Closes the back of a benchtop machine's base and carries its rear connections. Sizes are seen from outside, from the middle of the lower edge.

- Opening: 380 mm wide at the top, slightly wider below, 102 mm high.
- Base: four lugs tapped M4 behind the panel, at ±90 and ±174, 94 up.
- Electronics tray below: M4 studs pointing up at ±50 and ±170, 12 mm in from the outer face.
- Fan, 60 mm square: centre 90 left, 55 up; screws on a 50 mm square; it blows through the panel.
- Mains inlet with fuse: 158 left, 55 up; body 28 x 32 mm, screws 36 mm apart.
- Two nine-pin D-sub sockets: 80 and 140 right, 55 up; screws 25 mm apart.
- Mains is present, so the panel needs its own earth point near the inlet.
- Indoor use, 300 a year.

Everything here is a hole in a flat face plus one fixing to the tray, so a laser-cut sheet with one fold does the job. I use 1.5 mm DC01 steel, powder coated.

The panel is 378 mm wide and 101 mm high, which leaves 1 mm at the sides and top of the opening. The fold at the foot makes a 20 mm flange that drops over the tray's four studs. Four 4.5 mm holes near the top meet the base's lugs, so the panel is held along both edges.

The fan blows through eight slots, 38 x 4 mm at 6.5 mm pitch. They give 1190 mm² of opening and leave 2.5 mm bars that need no separate guard. The inlet and the D-sub sockets get plain cutouts.

The earth stud sits 135 mm left and 16 mm up, below the inlet and a little to its side, in a 4 mm hole. It is pressed in before coating. Its thread and a 12 mm circle round it on the inner face are masked, because the earth lug must sit on bare steel.

The part in OpenSCAD (millimetres):

```openscad
// Rear panel, in the machine's frame: the middle of its lower outer edge is at (0, 306, 17), +y points out of the machine, +z up, and +x to the left as seen from outside.

$fn = 96;
eps = 0.01;

CLEARANCE_M3 = 3.4;
CLEARANCE_M4 = 4.5;

SHEET = 1.5;
BASE_FOOT = 17;
NOTCH_W = 380;
DSUB_CUTOUT = [19, 11];
DSUB_FIX = 12.5; // DE-9
EARTH_D = 4;
REAR_Y = 306;
REAR_H = 101;
REAR_W = NOTCH_W - 2;
FOOT = 20;
BEND = SHEET; // inner radius
CORNER = 4;
REAR_FIX = [for (x = [-170, -50, 50, 170]) [x, 294]];
REAR_TOP_FIX = [for (x = [-174, 174, -90, 90]) [x, 111 - BASE_FOOT]];

// On the panel's outer face, from the middle of its lower edge
REAR_EARTH = [-135, 16];
FAN = [-90, 55];
FAN_FIX = 25;
INLET = [-158, 55];
INLET_CUTOUT = [28, 32];
INLET_FIX = 18;
REAR_SOCKETS = [for (x = [80, 140]) [x, 55]];

function row(count, pitch) = [for (k = [0 : count - 1]) (k - (count - 1) / 2) * pitch];

function arc(centre, r, from, to, steps = 24) =
    [for (k = [0 : steps])
        let (a = from + (to - from) * k / steps)
        centre + r * [cos(a), sin(a)]];

module drill(d, points) {
    for (p = points) translate(p) circle(d = d);
}

module slot(travel, d) {
    hull() drill(d, [[-travel / 2, 0], [travel / 2, 0]]);
}

// The section of bent sheet, in y and z
module section() {
    top = BASE_FOOT + REAR_H;
    centre = [REAR_Y - BEND - SHEET, BASE_FOOT + BEND + SHEET];
    polygon(concat(
        [[REAR_Y - FOOT, BASE_FOOT]],
        arc(centre, BEND + SHEET, -90, 0),
        [[REAR_Y, top], [REAR_Y - SHEET, top]],
        arc(centre, BEND, 0, -90),
        [[REAR_Y - FOOT, BASE_FOOT + SHEET]]
    ));
}

// What is cut off to round the upper corners
module corners() {
    for (side = [0, 1])
        mirror([side, 0])
            translate([REAR_W / 2 - CORNER, REAR_H - CORNER])
                difference() {
                    square(CORNER + eps);
                    circle(CORNER);
                }
}

module fan_holes() {
    drill(CLEARANCE_M4, [for (x = [-1, 1], y = [-1, 1]) FAN_FIX * [x, y]]);
    for (v = row(8, 6.5)) translate([0, v]) slot(34, 4);
}

// IEC 60320 C14 with fuse drawer
module inlet_holes() {
    square(INLET_CUTOUT, center = true);
    drill(CLEARANCE_M3, [[-INLET_FIX, 0], [INLET_FIX, 0]]);
}

module dsub_holes() {
    square(DSUB_CUTOUT, center = true);
    drill(3.2, [[-DSUB_FIX, 0], [DSUB_FIX, 0]]);
}

difference() {
    rotate([90, 0, 90])
        linear_extrude(REAR_W, center = true) section();

    // Through the upright sheet
    translate([0, REAR_Y, BASE_FOOT])
        rotate([90, 0, 180])
            translate([0, 0, -SHEET - eps])
                linear_extrude(SHEET + 2 * eps) {
                    corners();
                    drill(CLEARANCE_M4, REAR_TOP_FIX);
                    translate(FAN) fan_holes();
                    translate(INLET) inlet_holes();
                    drill(EARTH_D, [REAR_EARTH]);
                    for (p = REAR_SOCKETS) translate(p) dsub_holes();
                }

    // Through the foot
    translate([0, 0, BASE_FOOT - eps])
        linear_extrude(SHEET + 2 * eps) drill(CLEARANCE_M4, REAR_FIX);
}
```
